- Closes the rear left corner of a robotic mower, behind and beside the wheel, between the handle above and a flat plate below.
- Datum: the lawn under the axle's middle. Positions are given as behind, left, up.
- Handle: two cored bosses end at 81 up, at 122 behind, 136 left and at 75 behind, 137 left. They take 3.5 x 13 screws from below.
- Plate: its top is at 47 up.
- Body: rear corner at 96 behind, 123 left.
- Tyre: 106 radius about an axle 106 up, from 154.5 to 195.5 left. Keep 5 mm away.
- Stay within 145 behind and 195 left.
- Sun, rain, stones, and knocks from shoes.
- The rear screw can be seen from below; 8 mm hole plugs are in stock.
- 4,000 a year.

The outline follows its neighbours. It passes round the body's corner with about 3 mm of air, stays inboard of 149 beside the tyre, and swings out to 175 only behind it.

ASA keeps its colour and toughness in the sun, and the shape is moulded. A 3.5 mm web at 58 up carries 2.6 mm walls both ways, so the tool parts at the web and each half draws straight off. The lower walls end at 47, level with the plate's top; the upper ones stop at 78, 3 mm short of the handle. Both have V-shaped cut-outs toward the tail.

Two 12.4 mm posts rise to the handle's bosses. Each has an 8 mm well from below with a 3 mm floor, so the short screw still gets 10 mm of thread in the handle. The rear well takes the hole plug.

The model, in CadQuery:

```python
"""Left guard."""

import math
import cadquery as cq

WALL = 3
DRAFT = 1
WELL_Z = 47
HANDLE_Z = 81
GUARD_Z = 58
GUARD_SCREWS = [(-122, 136), (-75, 137)]
WELL_D = 8  # takes a hole plug


def slope(degrees):
    return math.tan(math.radians(degrees))


def outline(points):
    """A closed wire through points (u, v, corner radius)."""
    wire = cq.Wire.makePolygon([(u, v, 0) for u, v, r in points], close=True)
    for u, v, r in points:
        corner = min(wire.Vertices(), key=lambda p: math.dist(p.toTuple(), (u, v, 0)))
        wire = wire.fillet2D(r, [corner])
    return wire


def prism(wire, z0, z1, draft=DRAFT):
    """The outline, set at height z0 and drawn to z1; it narrows on its way by the draft."""
    return (
        cq.Workplane("XY", origin=(0, 0, z0))
        .add(wire.translate(cq.Vector(0, 0, z0)))
        .toPending()
        .extrude(z1 - z0, taper=draft)
    )


def across(points, half_width):
    """A side view (x, z), drawn out to both sides."""
    return cq.Workplane("XZ").polyline(points).close().extrude(half_width, both=True)


def peg(x, y, z0, z1, d, draft=0.5):
    """A round boss or pin, d across at z0, that narrows toward z1."""
    tip = d / 2 - (z1 - z0) * slope(draft)
    return cq.Workplane(obj=cq.Solid.makeCone(d / 2, tip, z1 - z0, cq.Vector(x, y, z0)))


plan = outline([(-59, 126, 3), (-61, 149, 7), (-107, 149, 5), (-115, 158, 8), (-119, 180, 3.5), (-133, 162, 14), (-133, 118, 4), (-108, 118, 4), (-99, 126, 4)])
inner = plan.offset2D(-2.6)[0]
web = GUARD_Z + 3.5

guard = (
    prism(plan, GUARD_Z, HANDLE_Z - 3)
    .union(prism(plan, GUARD_Z, WELL_Z))
    .cut(prism(inner, web, HANDLE_Z, -DRAFT))
    .cut(prism(inner, GUARD_Z, WELL_Z - 1, -DRAFT))
    .cut(across([(-140, 80), (-140, 76), (-132, 74), (-121, web + 1), (-113, 73), (-104, HANDLE_Z - 2), (-104, 80)], 200))
    .cut(across([(-140, 40), (-140, 48), (-131, 49), (-122, GUARD_Z - 1), (-100, WELL_Z - 0.5), (-100, 40)], 200))
)
for x, y in GUARD_SCREWS:
    guard = guard.union(peg(x, y, web - 1, HANDLE_Z, 12.4))
for x, y in GUARD_SCREWS:
    guard = guard.cut(peg(x, y, GUARD_Z, HANDLE_Z - WALL, WELL_D))
guard = guard.cut(
    cq.Workplane("XY", origin=(0, 0, HANDLE_Z - 4)).pushPoints(GUARD_SCREWS).circle(3.8 / 2).extrude(4)
)

result = guard
```
